Each side wall of a coil winder's welded housing is 2 mm steel sheet, too thin to locate a spindle bearing, and needs a solid seat in its 48.2 mm hole; 4,000 seats are made a year. A bearing flange 50 mm across bolts to the seat's outer face with three M4 screws on a 40 mm circle, at 90, 210 and 330°, which reach 6 mm in, and centres itself with a spigot of 31.98 mm, 4 mm long. The outer faces of the two seats must end up 141 ±0.1 mm apart, 0.5 mm proud of the walls, with their bores in line after the housing has been welded, and each carries up to about 120 N sideways.

The seat has to be welded in, and welding distorts thin sheet, so accuracy must come afterwards. I turn a ring from S235, which welds well, leave stock on its face and in its bore, and finish both in the welded housing together with the threads.

A 48 mm pilot drops into the wall's hole with 0.2 mm of play. Behind it, a 52 mm collar, 4.5 mm thick, lies against the inside of the wall and takes the weld where it can't be seen. With a plain 0.25 mm fillet at the pilot's root it wouldn't quite lie flat: the fillet is larger than the 0.1 mm of play on each side, so the hole's sharp edge would hold the collar 0.05 mm off the wall, and more where the ring sits to one side. I therefore turn a groove into the pilot's root, 0.3 mm deep and 1 mm wide. The fillet lies inside it and ends 0.05 mm short of the pilot's rim, so the collar lies flat even where the pilot touches the hole. The other 1 mm of the wall's thickness still centres the ring. The pilot is 2.5 mm long in a 2 mm wall, so the face stands 0.5 mm proud and can be cut without touching the sheet.

The bore is 32 mm, with a 0.5 mm chamfer to lead the spigot in. The ring is 7 mm deep in all, enough for the spigot and for 6 mm of screw. The M4 holes run right through, which makes tapping simple.

The model, in OpenSCAD:

```openscad
// Bearing boss, as finished in the welded housing: the stock on its face and in its bore is not drawn.
// Its outer face lies at z = 0.

$fn = 96;
eps = 0.01;

HOUSING_W = 140;
SHEET = 2;
WALL_X = HOUSING_W / 2;
INNER_X = WALL_X - SHEET;
FLANGE_PCD = 40;
BOSS_FACE = 70.5;
BOSS_BORE = 32;
BOSS_PILOT = 48;
BOSS_COLLAR = 52;
BOSS_COLLAR_T = 4.5;
BOSS_SHOULDER = INNER_X - BOSS_FACE;
BOSS_BACK = BOSS_SHOULDER - BOSS_COLLAR_T;

FLANGE_ANGLES = [90, 210, 330];

bore = BOSS_BORE / 2;
pilot = BOSS_PILOT / 2;
collar = BOSS_COLLAR / 2;
shoulder_fillet = 0.25;
groove_depth = 0.3;  // takes in the fillet, so that the collar lies flat on the wall
groove_width = 1;

// The half section (radius, z) of the finished ring, its inner corners rounded.
module section() {
    offset(r = -shoulder_fillet)
        offset(delta = shoulder_fillet)
            polygon([
                [bore, BOSS_BACK], [collar, BOSS_BACK],
                [collar, BOSS_SHOULDER], [pilot - groove_depth, BOSS_SHOULDER],
                [pilot - groove_depth, BOSS_SHOULDER + groove_width - groove_depth],
                [pilot, BOSS_SHOULDER + groove_width],
                [pilot, 0], [bore + 0.5, 0], [bore, -0.5]
            ]);
}

module boss() {
    difference() {
        rotate_extrude()
            section();
        for (angle = FLANGE_ANGLES)
            rotate([0, 0, angle])
                translate([FLANGE_PCD / 2, 0, BOSS_BACK - eps])
                    cylinder(d = 4, h = -BOSS_BACK + 2 * eps);  // M4
    }
}

boss();
```
